- Front and right wall of a drive's splash cover, under a roof at 120 mm.
- Datum: carousel axis (x right, y rearward), heights from the base's underside.
- Outer faces: y -82 and x 183. The front meets a drum of 126 radius. The right side ends at a rear cover whose edge is at y 39.9, with a 3 mm sponge nose to be squeezed by a third.
- Base: at 20, rising at 45 degrees from x 140 to 28.
- Right side: lock parts, 34 wide and 38 to 90 high, come out at y -36. Their panel has M4 screws at y -70 and 14, heights 42 and 100. One M4 cover screw at y 26, height 37.
- Front, as x/height: valve plate, M4 at 108/103 and 162/61, with holes of 13 at 145/82 and 10 at 119/82; hose grommet for a 6 mm hole at 124/114; fixed air fitting, 9.8 across, at 126.5/35.5.
- The cover lifts off upward. Coolant splash.
- 200 a year.

Two sides at a right angle come from one sheet with one bend, so the corner between them has no seam. It is 2 mm DC01, laser-cut with all its holes, then bent and welded under the roof. The lower edge follows the base's step, and the right side stops at y 37.9, which leaves the sponge nose a 2 mm gap.

The lock opening is 70 x 66 mm, from y -63 to 7 and from 38 to 104 high. The lock's parts pass through it without the cover coming off. A thread cut in 2 mm sheet would have under three turns of M4, so the panel and the valve plate screw into clinch nuts, in 5.4 mm holes.

Behind the valve plate the holes are 15 and 12 mm, 2 mm wider than the plate's own, so they need not line up exactly. The air fitting stays on the base when the cover is lifted. Its way is therefore a notch, 12 mm wide and open at the bottom.

The part in build123d (millimetres):

```python
"""Cabinet wall."""

from math import radians, sin, sqrt, tan
from build123d import *

CLEAR = {2.5: 2.9, 3: 3.4, 4: 4.5, 5: 5.5, 6: 6.6, 8: 9, 10: 11}
CLINCH_HOLE = 5.4
BASE_RIGHT = 205
BASE_BACK = 137
FLOOR = 20
PAD = 28
STEP_X = 140
CENTRES = 120
DRIVE_ANGLE = 45
DRIVE_Y = CENTRES * sin(radians(DRIVE_ANGLE))
MOTOR_W = 90
SHEET = 2
DRUM_R = 126
COVER_TOP = 122
SEAM_GAP = 2
WALL_TOP = COVER_TOP - SHEET
CABINET_FRONT, CABINET_RIGHT = -82, 183
CABINET_BACK = 135
COVER_SCREW_Z, DRUM_SCREWS = 37, [-89, 186, 100]
CABINET_SCREWS = [(CABINET_RIGHT, 26, 0), (CABINET_RIGHT, 72, 0), (75, CABINET_BACK, 90)]
SEAM_RIGHT = (CABINET_RIGHT - SHEET / 2, DRIVE_Y - MOTOR_W / 2 - SEAM_GAP)  # where this wall ends, SEAM_GAP short of the rear cover's edge
HATCH_Y = -28
HATCH_Z = 71
HATCH_W = 70
HATCH_H = 66
HATCH_LAP = 14
HATCH_SILL = 8
HATCH_CORNER = 6
HATCH_SCREWS = [(u * (HATCH_W + HATCH_LAP) / 2, v * (HATCH_H - HATCH_SILL) / 2) for u in (-1, 1) for v in (-1, 1)]
SUPPLY_NOTCH = 12
TAP_X, TAP_Y, TAP_TURN = 122, -113, -8  # a point on the air fitting's axis, and the axis's turn from y in degrees
TAP_FOOT_H = 9
TAP_PORT = 6.5
VALVE_PLATE_X = 135
VALVE_PLATE_Z = 76
VALVE_PLATE_SCREWS = [(-27, 27), (27, -15)]
VALVE_INLET, COIL_LEAD = (10, 6), (-16, 6)  # both on the valve's back
VALVE_WAYS = [(VALVE_INLET, 13), (COIL_LEAD, 10)]  # their holes in the plate; those in the wall behind it are 2 wider
GROMMET_AT = (-11, 38)
GROMMET_HOLE = 6
DOWN = (Align.CENTER, Align.CENTER, Align.MAX)
X, Y, Z = Vector(1, 0, 0), Vector(0, 1, 0), Vector(0, 0, 1)


def facing(point, way, x_dir=None):
    """A place whose z points along way."""
    return Plane(origin=point, z_dir=way, x_dir=x_dir).location


def circle(r, z, angles=range(0, 360, 60), way=Z):
    return [Rot(0, 0, a) * facing((r, 0, z), way) for a in angles]


def level(points, z, way=Z):
    return [facing((x, y, z), way) for x, y in points]


def half_section(*points, plane=Plane.XZ):
    with BuildSketch(plane) as section:
        Polygon(*points, align=None)
    return section.sketch


def folded(plane, t, *corners):
    """Section of sheet t thick along its mid-line, bent to an inside radius of t."""
    with BuildSketch(plane) as section:
        with BuildLine():
            FilletPolyline(*corners, radius=1.5 * t)
        trace(line_width=t)
    return section.sketch


def bore(d, depth):
    Cylinder(d / 2, depth, align=DOWN, mode=Mode.SUBTRACT)


COVER_FIXING = [*circle(DRUM_R, 0, DRUM_SCREWS), *[Pos(x, y, 0) * Rot(0, 0, a) for x, y, a in CABINET_SCREWS]]
HATCH = facing((CABINET_RIGHT, HATCH_Y, HATCH_Z), X, Y)
VALVE_PLATE = facing((VALVE_PLATE_X, CABINET_FRONT, VALVE_PLATE_Z), -Y, X)
GROMMET = VALVE_PLATE * Pos(GROMMET_AT)


def cover_wall(*corners):
    """A folded wall that stands on the floor and on the pad, with the holes for the cover screws."""
    with BuildPart() as wall:
        extrude(folded(Plane.XY.offset(FLOOR), SHEET, *corners), amount=WALL_TOP - FLOOR, dir=Z)
        pad = half_section((STEP_X, FLOOR), (BASE_RIGHT, FLOOR), (BASE_RIGHT, PAD), (STEP_X + PAD - FLOOR, PAD))
        extrude(pad, amount=BASE_BACK, both=True, mode=Mode.SUBTRACT)
        with Locations(*[f * facing((0, 0, COVER_SCREW_Z), X) for f in COVER_FIXING[len(DRUM_SCREWS):]]):
            bore(CLEAR[4], SHEET)
    return wall.part


def air_notch(x, y, height, width):
    """A wall lifts off over an air fitting"""
    with BuildSketch(Plane.XZ.offset(-y)) as notch:
        with Locations((x, FLOOR)):
            SlotOverall(2 * height + width, width, rotation=90)
    return notch.sketch


front, right = CABINET_FRONT + SHEET / 2, CABINET_RIGHT - SHEET / 2
with BuildPart() as wall:
    add(cover_wall((sqrt(DRUM_R ** 2 - (CABINET_FRONT + SHEET) ** 2), front), (right, front), SEAM_RIGHT))
    with BuildSketch(Plane(HATCH)):
        RectangleRounded(HATCH_W, HATCH_H, HATCH_CORNER)
    extrude(amount=-SHEET, mode=Mode.SUBTRACT)
    with Locations(*[HATCH * p for p in level(HATCH_SCREWS, 0)], *[VALVE_PLATE * p for p in level(VALVE_PLATE_SCREWS, 0)]):
        bore(CLINCH_HOLE, SHEET)
    for place, d in VALVE_WAYS:
        with Locations(VALVE_PLATE * Pos(place)):
            bore(d + 2, SHEET)
    with Locations(GROMMET):
        bore(GROMMET_HOLE, SHEET)
    extrude(air_notch(TAP_X + (TAP_Y - front) * tan(radians(TAP_TURN)), front, TAP_FOOT_H + TAP_PORT, SUPPLY_NOTCH), amount=SHEET, both=True, mode=Mode.SUBTRACT)

result = wall.part
```
